- Front support of a camera mount's roll axis on a drone; it also holds the servo that turns the axis.
- Datum: the roll axis. A 2 mm tray lies 33.6 mm above it, with 3.2 mm holes 10 mm to each side.
- A 5 mm journal turns in a 685 ball bearing, 5 × 11 × 5 mm. An M3 screw with a 7 mm washer closes the journal's end, on the side away from the gears.
- Servo: case 40 × 20 mm, its top 6 mm above the lugs, lug holes 48 × 10 mm apart. The output lies 10 mm from the case's centre and 29.5 mm beside the roll axis. The gears start 2 mm beyond the case's top.
- Load: 206 N at the teeth when the servo stalls.
- 400 a year.

The gears mesh well only if bearing and servo keep their 29.5 mm, so one block holds both. It is milled from 6061-T6 plate in one setting, apart from the threads in its top edge.

The plate is 6 mm thick. With the lugs against the face away from the gears, the servo's top is then flush with the other face, from which the gears are set. The window has 0.2 mm of play all round and leaves 3.8 mm of metal above and below. That play lets the servo shift far enough toward the roll axis to jam the gears, so they are set to turn freely at 29.5 mm before the lugs' screws are tightened.

The bearing seat is 11.02 mm across and 5 mm deep, for retaining compound, as a press fit would close the bearing's play. Behind it stays a 1 mm lip with a 9.5 mm hole, through which the end washer passes.

Two M3 threads in the top edge take the tray's screws. A 14 mm hole in the neck saves 2.5 g.

The model, in FreeCAD:

```python
"""Servo hanger. The origin lies on the roll axis, in the face away from the gears; y points down and z toward the gears."""

import FreeCAD as App
import Part
from FreeCAD import Vector

M3 = 3
NUT_H = 2.4
LEAD_IN = 0.3
SHEET = 2
ARM = 10
ARM_Z = 270
HUB_UNDER = ARM_Z - ARM / 2 - SHEET
POST_H = 40
MOUNT_DAMPER = (10, 15)  # rubber damper above the cage that the tray belongs to: diameter, length
CAGE_TOP = HUB_UNDER - NUT_H - MOUNT_DAMPER[1]
TRAY_Z = CAGE_TOP - 2 * SHEET - POST_H
ROLL_Z = 168
BLOCK_T = 6
BLOCK_W = 28
EDGE_THREAD = 7
EDGE_DRILL = 8.5
HANGER_W = 30
HANGER_SCREW_X = 10
HANGER_HOLE = 14
PIVOT_BEARING = (5, 11, 5)
BEARING_LIP = 9.5
BOND_GAP = 0.02
BEARING_SEAT = PIVOT_BEARING[1] + BOND_GAP
ROLL = 0
MODULE = 1
WHEEL_TEETH = 42
PINION_TEETH = (17, 28)
GEAR_CENTRES = [MODULE * (WHEEL_TEETH + teeth) / 2 for teeth in PINION_TEETH]
SERVO, SERVO_HOLES, SERVO_LUG, SERVO_OFFSET, SERVO_PLAY = (40, 20, 25), (48, 10), (54, 2.5), 10, 0.2  # standard low-profile servo case
SERVO_CORNER = 2


def servo_holes(axis):
    """Where the servo's lugs are screwed, about the driven axis."""
    return [(GEAR_CENTRES[axis] + SERVO_OFFSET + i * SERVO_HOLES[0] / 2, j * SERVO_HOLES[1] / 2) for i in (-1, 1) for j in (-1, 1)]


def hanger_threads():
    return [((side * HANGER_SCREW_X, ROLL_Z - TRAY_Z, BLOCK_T / 2), (0, 1, 0)) for side in (-1, 1)]


def upright_edges(shape):
    return [e for e in shape.Edges if e.BoundBox.ZLength > BLOCK_T / 2]


def bearing_block(outline, edge_threads, axis):
    """A plate with a bearing seat about z, tapped holes in its edges, and along +x the window for that axis's servo."""
    part = outline.cut(Part.makeCylinder(BEARING_LIP / 2, BLOCK_T))
    part = part.cut(Part.makeCylinder(BEARING_SEAT / 2, PIVOT_BEARING[2], Vector(0, 0, BLOCK_T - PIVOT_BEARING[2])))
    part = part.cut(Part.makeCone(BEARING_SEAT / 2, BEARING_SEAT / 2 + LEAD_IN, LEAD_IN, Vector(0, 0, BLOCK_T - LEAD_IN)))

    length, width = SERVO[0] + 2 * SERVO_PLAY, SERVO[1] + 2 * SERVO_PLAY
    window = Part.makeBox(length, width, BLOCK_T, Vector(GEAR_CENTRES[axis] + SERVO_OFFSET - length / 2, -width / 2, 0))
    part = part.cut(window.makeFillet(SERVO_CORNER + SERVO_PLAY, upright_edges(window)))
    for x, y in servo_holes(axis):
        part = part.cut(Part.makeCylinder(M3 / 2, BLOCK_T, Vector(x, y, 0)))

    for at, along in edge_threads:
        part = part.cut(Part.makeCylinder(M3 / 2, EDGE_THREAD, Vector(*at), Vector(*along)))
        part = part.cut(Part.makeCylinder((M3 - 0.5) / 2, EDGE_DRILL, Vector(*at), Vector(*along)))
    return part.removeSplitter()


top, end = ROLL_Z - TRAY_Z, GEAR_CENTRES[ROLL] + SERVO_OFFSET + SERVO_LUG[0] / 2 + 1
corners = [(-HANGER_W / 2, top), (HANGER_W / 2, top), (HANGER_W / 2, -BLOCK_W / 2), (end, -BLOCK_W / 2), (end, BLOCK_W / 2), (-HANGER_W / 2, BLOCK_W / 2)]
outline = Part.Face(Part.makePolygon([Vector(x, y, 0) for x, y in corners + corners[:1]])).extrude(Vector(0, 0, BLOCK_T))
outline = outline.makeFillet(4, [e for e in upright_edges(outline) if e.CenterOfMass.y > top + 1])
outline = outline.cut(Part.makeCylinder(HANGER_HOLE / 2, BLOCK_T, Vector(0, top / 2, 0)))

result = bearing_block(outline, hanger_threads(), ROLL)
Part.show(result)
```
